This is the thumb button of a premium pocket flashlight. It moves in a fixed ring; take the underside of that ring's lip as zero, with up as positive. The lip's bore is 7.4 mm and its top is at 0.6 mm. Below the lip the ring opens to 8.6 mm. A rubber seal, its top at −1.3 mm, pushes the button up against the lip. A light pipe, 1.9 mm across, comes up through the button's middle to show the charge indicator, and its 3 mm head underneath presses the seal. The switch clicks when the middle has gone down 0.4 mm, at about 3.5 N, and it must also click when the thumb catches only the edge. The top should be easy to feel but stand no more than 0.5 mm above the ring. Sweat and grit get at it. 30,000 a year.

The ring has to trap the button, so it is a small top hat. The body is 7.2 mm across, with 0.1 mm a side in the lip's bore. The flange is 8.4 mm, which puts 0.5 mm a side under the lip.

The flange is only 0.3 mm thick, to leave 1.0 mm between it and the seal. A press on one edge tilts the button about its far edge, so the pressed edge drops 0.8 mm while the middle drops 0.4 mm. With less room than that, an edge press could land before the click.

The button is 1.1 mm tall, and its top stands 0.2 mm above the ring: enough to find by touch, little enough not to catch. A 2.0 mm hole takes the light pipe.

I turn it from 6061 aluminium bar, tumble it and hard anodise it black, since a thumb and grit rub it every day.

CAD program (CadQuery, mm):

```python
"""Button, at rest. z = 0 is the flange's underside, 0.3 mm below the underside of the ring's lip.
Names in _Y are heights over the flashlight's axis, where the lip's underside is at 9.8."""

import cadquery as cq

SLIP = 0.1
BUTTON_D = 7.2
BUTTON_TOP_Y = 10.6
WINDOW_D = 2
FLANGE_D = 8.4
FLANGE_T = 0.3
FLANGE_GAP = 1
SEAL_WEB = 0.5
SEAL_Y = 8
BUTTON_Y = SEAL_Y + SEAL_WEB + FLANGE_GAP
BUTTON_H = BUTTON_TOP_Y - BUTTON_Y

result = (
    cq.Workplane("XY")
    .circle(FLANGE_D / 2)
    .circle(WINDOW_D / 2)
    .extrude(FLANGE_T)
    .union(
        cq.Workplane("XY")
        .circle(BUTTON_D / 2)
        .extrude(BUTTON_H)
        .faces(">Z")
        .chamfer(SLIP)
        .cut(cq.Workplane("XY").circle(WINDOW_D / 2).extrude(BUTTON_H))
    )
)
```
